A small biped walks on smooth laboratory floors and benches, and needs grip under each foot.

- The sole above is a flat ABS plate, 100 × 150 mm, with 6 mm corner radii.
- Four countersunk screws, with heads 6.7 mm across, lie flush in the sole's underside. From the sole's centre they are at 38 mm sideways and 63 mm lengthways. They must stay reachable, because the force sensors behind them are serviced that way, and must not touch the floor.
- Each screw sits in a metal sleeve whose flush head is 11 mm across.
- The robot weighs up to 7.5 kg and may stand on one foot.
- The part must not soften the foot noticeably, since balance is measured through it.
- Twenty a year, with no dedicated tool.

Grip calls for rubber, and a firm stance calls for little of it. A 1 mm sheet of natural rubber, glued on, does both: with the whole weight on one foot the pressure is 74 N over some 14,300 mm², about 0.005 MPa, so it hardly compresses.

It is cut straight from sheet by laser, which suits twenty a year with no die to pay for. The outline is 98 × 148 mm with 5 mm corners, 1 mm inside the sole's edge all round, so that it doesn't catch and peel.

Four 7 mm holes leave the 6.7 mm screw heads open to a key while covering most of the sleeves' heads. The heads stay 1 mm off the floor.

CAD program (build123d, mm):

```python
"""Sole pad."""

from build123d import *

PAD_T = 1
FOOT_L = 150
FOOT_B = 100
FOOT_INSET = 12
SOLE_R, PAD_HOLE = 6, 7  # the pad leaves the sole's screws open


def holes(d, *points):
    with BuildSketch() as circles:
        with Locations(*points):
            Circle(d / 2)
    return circles.sketch


def corners_of(half_x, half_y, x=0, y=0):
    return sorted({(x + i * half_x, y + j * half_y) for i in (-1, 1) for j in (-1, 1)})


FOOT_CORNERS = corners_of(FOOT_B / 2 - FOOT_INSET, FOOT_L / 2 - FOOT_INSET)

with BuildPart() as part:
    with BuildSketch():
        RectangleRounded(FOOT_B - 2, FOOT_L - 2, SOLE_R - 1)
        add(holes(PAD_HOLE, *FOOT_CORNERS), mode=Mode.SUBTRACT)
    extrude(amount=PAD_T)

result = part.part
```
